A small quadcopter carries its battery on an upper deck, and this is that deck. Positions are in mm from the craft's centre, x to the side and y to the rear.

- It rests on two camera cage sides and a tail post, with M2 screws at (±10.2, −24.2) and (0, 35.2).
- The cage sides rise in front of the deck. Their rear faces there are at y = −28.0, between x = 7.7 and 12.7 on each side.
- A soft antenna holder on the post has an upright key, 3.6 mm wide, from y = 39.0 rearward. The deck must keep it from turning.
- A strap around the deck holds the 30 g battery. In 10 g turns it presses with 3 N near the middle, and the strap must not creep along.
- Yearly need: 200. Every gram counts.

The screws span 59 mm, so 3 N at the middle gives 45 N mm. In 1.5 mm 7075-T6 the 9.4 mm left beside the first vent sees at most 13 MPa. That leaves room for windows and slots, which are routed in the same set-up as the outline.

The sides draw in to a waist about 16 mm wide and flare out again before and behind it, so the strap settles there. At the front the edge stops at y = −27.8, 0.2 mm behind the cage sides. At the tail a 4.0 mm notch takes the holder's key with 0.2 mm of play on each side. The three screw holes are 2.1 mm.

The model, in CadQuery:

```python
"""Top plate."""

import math
import cadquery as cq

TOP_T = 1.5
M2_CLEAR = 2.1
CAGE_SCREW_X = 10.2
CAGE_TOP_Y = -24.2
STANDOFF_Y = 35.2
TOP_FORK_Y, KEY_W, KEY_Y, TOP_END_Y = -27.8, 4.0, 38.8, 41.5
TOP_EDGE = [(4.6, -23.6, 8), (7.8, TOP_FORK_Y, 0), (12.7, TOP_FORK_Y, 0.5), (12.7, -19.6, 3), (10.3, -15.6, 5), (11.8, -10.4, 10), (12.0, -6.9, 0.4),
            (10.0, -8.5, 1), (8.3, -8.3, 0.8), (7.5, 3.0, 40), (11.5, 17.6, 0.3), (8.8, 14.9, 0.8), (6.0, 38.2, 1.5), (KEY_W / 2, TOP_END_Y, 0.3), (KEY_W / 2, KEY_Y, 0.8)]
TOP_WINDOW = [(2.9, 21.0, 1.8), (2.9, 30.1, 2.85)]
VENT = [(-3.2, -3.9, 0.6), (3.2, -0.3, 0.6), (3.2, 3.9, 0.6), (-3.2, 0.3, 0.6)]
VENT_Y, VENT_PITCH, VENTS = -1.9, 6.6, 3
SERPENT_W = 1.3
SERPENTS = [[(-3.8, 16.3, 0), (-3.8, 7.2, 0), (-1.3, 8.6, 0), (-1.3, 17.9, 2.5), (3.8, 17.9, 2.5), (3.8, 15.3, 0)],
            [(-3.6, 4.2, 0), (3.8, 8.2, 3.5), (3.8, 13.2, 0)], [(1.25, 6.9, 0), (1.25, 15.3, 0)]]


def rounded(corners):
    """Start, middle and end of the arc at each corner; a sharp corner has no middle."""
    points, ends = [cq.Vector(*c[:2]) for c in corners], []
    for k, (p, c) in enumerate(zip(points, corners)):
        if not c[2]:
            ends.append((p, None, p))
            continue
        a, b = (points[k - 1] - p).normalized(), (points[(k + 1) % len(points)] - p).normalized()
        half = a.getAngle(b) / 2
        ends.append((p + a * (c[2] / math.tan(half)), p + (a + b).normalized() * (c[2] / math.sin(half) - c[2]), p + b * (c[2] / math.tan(half))))
    return ends


def outline(ends):
    """Closed wire of lines from arc to arc."""
    start = ends[-1][2]
    wire = cq.Workplane("XY").moveTo(start.x, start.y)
    for first, middle, last in ends:
        wire = wire.lineTo(first.x, first.y)
        if middle is not None:
            wire = wire.threePointArc(middle, last)
    return wire.close()


def both_sides(half):
    return [*half, *[(-x, *rest) for x, *rest in half[::-1] if x]]


def serpent_slot(path):
    """Outline of a round-ended slot along a path."""
    w = SERPENT_W / 2
    points = [cq.Vector(x, y) for x, y, _ in path]
    along = [(b - a).normalized() for a, b in zip(points, points[1:])]
    normals = [cq.Vector(-d.y, d.x) for d in along]

    def flank(side):
        corners = []
        for k, (p, (_, _, r)) in enumerate(zip(points, path)):
            before, after = normals[max(k - 1, 0)], normals[min(k, len(normals) - 1)]
            q = p + (before + after) * (side * w / (1 + before.dot(after)))
            if 0 < k < len(path) - 1:
                # the outside of a bend gains half the width, the inside loses it
                radius = max(r - side * math.copysign(w, before.cross(after).z), 0)
            else:
                radius = 0
            corners.append((q.x, q.y, radius))
        return corners

    right, left = rounded(flank(-1)), rounded(flank(1)[::-1])
    return outline([
        *right[1:-1], (right[-1][0], points[-1] + along[-1] * w, left[0][0]),
        *left[1:-1], (left[-1][0], points[0] - along[0] * w, right[0][0]),
    ])


TOP_SCREWS = [(CAGE_SCREW_X, CAGE_TOP_Y), (-CAGE_SCREW_X, CAGE_TOP_Y), (0, STANDOFF_Y)]

plate = outline(rounded(both_sides(TOP_EDGE))).extrude(TOP_T)

plate = plate.cut(outline(rounded(both_sides(TOP_WINDOW))).extrude(TOP_T))
vent = outline(rounded(VENT)).extrude(TOP_T)
for k in range(VENTS):
    plate = plate.cut(vent.translate((0, VENT_Y - k * VENT_PITCH, 0)))

for path in SERPENTS:
    plate = plate.cut(serpent_slot(path).extrude(TOP_T))

plate = plate.faces(">Z").workplane(origin=(0, 0, 0)).pushPoints(TOP_SCREWS).hole(M2_CLEAR)

result = plate
```
